- Base of a lamp and antenna mast above a hanging motor. One per aircraft, 30 a year.
- Datum: motor axis at the arm's mid-height; x towards the arm, -y forward, z up.
- Below: a metal plate, top at z = -5. Four M3 x 12 screws on a 25 circle, at 45°, pass down through this part and the plate into the motor and must keep their preload.
- Lamp board, 26 wide, 40.5 high, 1.6 thick, stands across x on the axis from z = -2. Its lamps must be seen from the front.
- Clear tube, 36 outside, 32 inside, stands from z = 12 to 38.3.
- Above: a cup 38 across from z = 39, with two ears at x = ±24.5 whose undersides are at z = 47, for 2.9 mm screws.
- A cable whose plug needs a way of 8 x 5.4 enters from the arm; about 60 mm of spare 2.4 mm cable must be stowed.
- Rain, vibration; the antenna weighs 28 g.

Guides, tunnels and bosses in one small body suit PA12 powder printing.

The floor is 3 mm thick and bored 4.8 mm at the screws for metal bushes of the same length, so the preload passes through metal and not through creeping nylon.

The body is 41 mm across. Two slots hold the lamp board by its edges, and a 1 mm deep seat centres the clear tube. A thin sleeve rises round the tube, open 28 x 24 mm to the front for the lamps. It overlaps the cup's lower edge by 2 mm and centres it. A flat spine stiffens the back.

Side bosses rise to z = 47 and carry the cup's ears. The cable tunnel runs through the arm-side boss, well below its screw. One slot, 12 mm wide and 3.4 mm high, lets the spare cable loop outside, so the board can be drawn out with its lead on. It runs through the wall at z = 2, at 45° between the front and the arm; the spare cable is pushed out there doubled, with its plug on. Two round 3.4 mm holes, one through the front guide and one behind the board, would fail: at the guide the board's edge leaves 1.4 mm for the 2.4 mm cable, the other hole opens on the side of the board away from the arm, and the plug passes neither. Rain that enters by the slot runs out through the tunnel, whose bottom lies 0.4 mm under the floor's top. Loose, that loop of up to 30 mm could hang down into the turning motor, so it must be laid along the front wall under a cable tie round the foot, above the tunnel and below the front opening; the tie is cut before the board is drawn out, and replaced afterwards.

CAD program (FreeCAD, mm):

```python
"""Right mast foot."""

import math
import FreeCAD as App
import Part
from FreeCAD import Vector

MOTOR_PCD = 25
PLATE_Z = 5
MAST_WAY = (8, 5.4)
BUSH_L = 3
BUSH_HOLE = 4.8
FLANGE_SINK = 7.4
WINDOW_Z, WINDOW_H, WINDOW_D, WINDOW_WALL, WINDOW_SEAT = 13, 26, 36, 2, 1
PANE = (28, 24)  # the foot's opening in front of the window
CUP_D = 38
FOOT_D = 41
FOOT_FLOOR = BUSH_L
BOSS_X = 24.5
BOSS_D = 9
BOSS_TOP = 47
LOOP, LOOP_Z, LOOP_SLOT = 315, 2, (12, 3.4)  # bearing, height and size of the service loop's slot, between the front and the arm
LAMP_BOARD = (26, 40.5)
BOARD_T = 1.6
PILOT = {2.2: 1.7, 2.9: 2.3}  # for thread-forming screws in nylon


def polar(r, angle, across=0):
    a = math.radians(angle)
    return r * math.cos(a) - across * math.sin(a), r * math.sin(a) + across * math.cos(a)


def motor_screws():
    return [polar(MOTOR_PCD / 2, 45 + 90 * k) for k in range(4)]


def mast_spine(width, z, height):
    """The flat back of foot and cup."""
    spine = Part.makeBox(width, 9, height, Vector(-width / 2, 14, z))
    return spine.makeFillet(3, [e for e in spine.Edges if e.BoundBox.ZLength > 1])


def slot(centres, width):
    """A slot along x, centred on the origin, in plan."""
    a, r = centres / 2, width / 2
    outline = [
        Part.LineSegment(Vector(-a, -r, 0), Vector(a, -r, 0)),
        Part.Arc(Vector(a, -r, 0), Vector(a + r, 0, 0), Vector(a, r, 0)),
        Part.LineSegment(Vector(a, r, 0), Vector(-a, r, 0)),
        Part.Arc(Vector(-a, r, 0), Vector(-a - r, 0, 0), Vector(-a, -r, 0)),
    ]
    return Part.Face(Part.Wire([g.toShape() for g in outline]))


side = -1

low = -PLATE_Z
floor = low + FOOT_FLOOR

foot = Part.makeCylinder(FOOT_D / 2, WINDOW_Z + WINDOW_H + 2 - low, Vector(0, 0, low))
bosses = slot(2 * BOSS_X, BOSS_D).translated(Vector(0, 0, low)).extrude(Vector(0, 0, BOSS_TOP - low))
foot = foot.multiFuse([bosses, mast_spine(30, low, BOSS_TOP - low)]).removeSplitter()

foot = foot.cut(Part.makeCylinder(CUP_D / 2 + 0.3, BOSS_TOP, Vector(0, 0, WINDOW_Z)))
foot = foot.cut(Part.makeBox(PANE[0], FOOT_D, PANE[1], Vector(-PANE[0] / 2, -FOOT_D, WINDOW_Z)))

depth = WINDOW_Z - floor
pocket = Part.makeCylinder(WINDOW_D / 2 - WINDOW_WALL, depth, Vector(0, 0, floor))
for y in (-LAMP_BOARD[0] / 2 - 1, LAMP_BOARD[0] / 2 + 1):
    pocket = pocket.cut(Part.makeBox(5, 6, depth, Vector(-2.5, y - 3, floor)))  # guides for the lamp board
board_t, board_w = BOARD_T + 0.2, LAMP_BOARD[0] + 0.4
pocket = pocket.fuse(Part.makeBox(board_t, board_w, depth, Vector(-board_t / 2, -board_w / 2, floor)))
foot = foot.cut(pocket.removeSplitter())

foot = foot.cut(Part.makeCylinder(WINDOW_D / 2 + 0.2, WINDOW_SEAT, Vector(0, 0, WINDOW_Z - WINDOW_SEAT)))

for x, y in motor_screws():
    foot = foot.cut(Part.makeCylinder(FLANGE_SINK / 2, depth, Vector(x, y, floor)))
    foot = foot.cut(Part.makeCylinder(BUSH_HOLE / 2, FOOT_FLOOR + 2, Vector(x, y, low - 1)))

for x in (BOSS_X, -BOSS_X):
    foot = foot.cut(Part.makeCylinder(PILOT[2.9] / 2, 10, Vector(x, 0, BOSS_TOP - 10)))

# the cable's way in
way = Part.makeBox(
    2 * BOSS_X, MAST_WAY[1], MAST_WAY[0],
    Vector(-side * (2 * BOARD_T + BOSS_X) - BOSS_X, -MAST_WAY[1] / 2, floor - 0.4),
)
way = way.makeFillet(1, [e for e in way.Edges if e.BoundBox.XLength > 1])
foot = foot.cut(way)

if side < 0:
    # the cable's service loop goes out doubled
    loop = slot(LOOP_SLOT[0] - LOOP_SLOT[1], LOOP_SLOT[1]).extrude(Vector(0, 0, FOOT_D / 2))
    loop.Placement = App.Placement(
        Vector(*polar(LAMP_BOARD[0] / 2, LOOP), LOOP_Z),
        App.Rotation(Vector(*polar(1, LOOP + 90), 0), Vector(0, 0, 1), Vector(*polar(1, LOOP), 0), "ZXY"),
    )
    foot = foot.cut(loop)

result = foot.removeSplitter()
Part.show(result)
```
